The left forearm has a gap in its outline where the back end of the wrist drive shows. Close it, and hold the wrist's cable there.

Frame: y runs up the forearm, zero at the elbow axis; x is to the rear; z is outward from the elbow's output face. The wrist drive is 56 mm across, its axis at z = -23.5. The gap runs from y = -35.5 to its clamp at y = -60. A metal link covers the outward side, with flanks at x = ±28 and an M3 thread in each at y = -48, z = -2.

Two plugs leave the drive to the rear at y = -40, 36 mm wide together, and reach x = 36. Between them a tongue on the drive's rear cap, 5 mm wide, reaches x = 30; it runs from y = -42.4 to y = -36. The cable, three 2.2 mm cores in a split grommet 7.5 mm across and 6 long, is gripped at (38, -18.5, -10), heading along (7, -13, -2).

The elbow's bending flexes the cores, and the forearm gets bumped. We need 100 a year.

The cuff is a U that slides over the drive from the side away from the link. It is 24.2 mm long, which leaves 0.3 mm to the clamp. The round part has a 28.3 mm inner radius and a 2.7 mm wall. The straight sides are 3 mm thick and lie on the link's flanks, where one M3 screw each side holds them.

On the rear side a window clears the plugs. It is open toward the link, because the cuff has to slide on past the drive's rear cap.

The cable's grip lies beyond the plugs, nearer the elbow. So an arm, 5.5 by 11 mm, runs along the outside past the window, and a stalk hangs the eye from it. The eye has a 1.5 mm wall and a 2.5 mm slit for putting the cores in sideways.

The arm is this wide because the rear screw's 6.4 mm head pocket runs through it at y = -48. Of an arm 6 mm wide, up to z = 2, the pocket would leave a strip of 0.8 mm, which a bump can break. So the arm goes outward to z = 7, which leaves 5.8 mm beside the pocket, and starts at the cuff's lower end, y = -59.7. Its last 10 mm reach out to x = 42, to take the stalk: if they ended at x = 36 like the rest, the stalk would run into them with only a corner, 2 mm deep.

I print it in PA12. The arm and the tilted eye come with the shell in one piece, and the nylon gives a little when bumped.

The model, in OpenSCAD:

```openscad
// Left cuff.

$fn = 96;
eps = 0.01;

SEAM = 0.3;
TIE_SEAT = 3;

// the elbow's drive and its plugs
drive_d = 56;
drive_length = 56;
ring = 31;
CAP = 8;
PORT = 10.2;
plug_w = 15;  // the moulded hood of an XT30(2+2) plug
plug_play = 0.2;
PLUGS_W = 2 * (PORT + plug_play) + plug_w;

// the elbow link
offset_z = 23.5;
half = 28;
reach = 92;
top = 35.5;
start = 7;
band = 25;
end = reach - start - band - SEAM;
cuff_top = 3;

// the arm cable's grommet, in a slit eye
core = 2.2;
grommet = 7.5;
wall = 1.5;
GRIP_L = 6;
GRIP_PLAY = 0.05;
grip_at = [38, -18.5, -10];
heading = [7, -13, -2];  // the cable's heading
slit = [0, 0, -1];       // the side of the slit
stalk = 9;

// wide enough to pass the screw's pocket; its end takes the eye's stalk
CUFF_ARM = [
    [[30.5, 36], [-end, -16], [-4, 7]],
    [[30.5, 42], [-26, -16], [-4, 7]],
];

module block(xs, ys, zs) {
    translate([xs[0], ys[0], zs[0]])
        cube([xs[1] - xs[0], ys[1] - ys[0], zs[1] - zs[0]]);
}

module panel(us, vs) {
    translate([us[0], vs[0]])
        square([us[1] - us[0], vs[1] - vs[0]]);
}

// z along the cable, y toward the slit
module grip_spot() {
    z = heading / norm(heading);
    across = cross(slit, z);
    x = across / norm(across);
    y = cross(z, x);
    multmatrix([
        [x[0], y[0], z[0], grip_at[0]],
        [x[1], y[1], z[1], grip_at[1]],
        [x[2], y[2], z[2], grip_at[2]],
        [0, 0, 0, 1],
    ])
        children();
}

module grip_body() {
    linear_extrude(GRIP_L, center = true) {
        circle(grommet / 2 + wall);
        panel([-grommet / 2, grommet / 2], [-stalk, 0]);
    }
}

// The cores go in one by one through the slit; the grommet is then closed round them, pushed in and bonded.
module grip_opening() {
    cylinder(r = grommet / 2 + GRIP_PLAY, h = 3 * GRIP_L + 2, center = true);
    linear_extrude(GRIP_L + 1, center = true)
        panel([-(core + SEAM) / 2, (core + SEAM) / 2], [0, grommet]);
}

module mount_holes() {
    for (s = [1, -1])
        translate([s * (half + 1.5), -48, -2])
            rotate([0, s * 90, 0]) {
                cylinder(d = 6.4, h = 20);
                translate([0, 0, -TIE_SEAT - 1])
                    cylinder(d = 3.4, h = TIE_SEAT + 1 + eps);
            }
}

// The wrist drive's plugs pass the elbow link's flank and the cuff.
module wrist_window(radius) {
    w = PLUGS_W + 2 * SEAM;
    rotate([90, 0, 90])
        linear_extrude(40)
            offset(r = radius) offset(delta = -radius)
                panel([drive_length - CAP - reach - 0.5, -20],
                      [-offset_z - w / 2, -offset_z + w / 2]);
}

// a U, open at the top
module cuff_profile() {
    difference() {
        union() {
            translate([0, -offset_z]) circle(ring);
            panel([-ring, ring], [-offset_z, 10]);
        }
        translate([0, -offset_z]) circle(drive_d / 2 + SEAM);
        panel([-half, half], [-offset_z, 10 + eps]);
        panel([-40, 40], [cuff_top, 20]);
    }
}

module cuff() {
    difference() {
        translate([0, -top, 0])
            rotate([90, 0, 0])
                linear_extrude(end - top)
                    cuff_profile();
        wrist_window(2);
        // it slides on past the drive cap's tongue
        block([0, 40], [drive_length - CAP - reach + 1, 0], [-offset_z, 10]);
    }
}

difference() {
    union() {
        cuff();
        // the arm carries the eye past the plugs
        for (limb = CUFF_ARM)
            block(limb[0], limb[1], limb[2]);
        grip_spot() grip_body();
    }
    grip_spot() grip_opening();
    mount_holes();
}
```
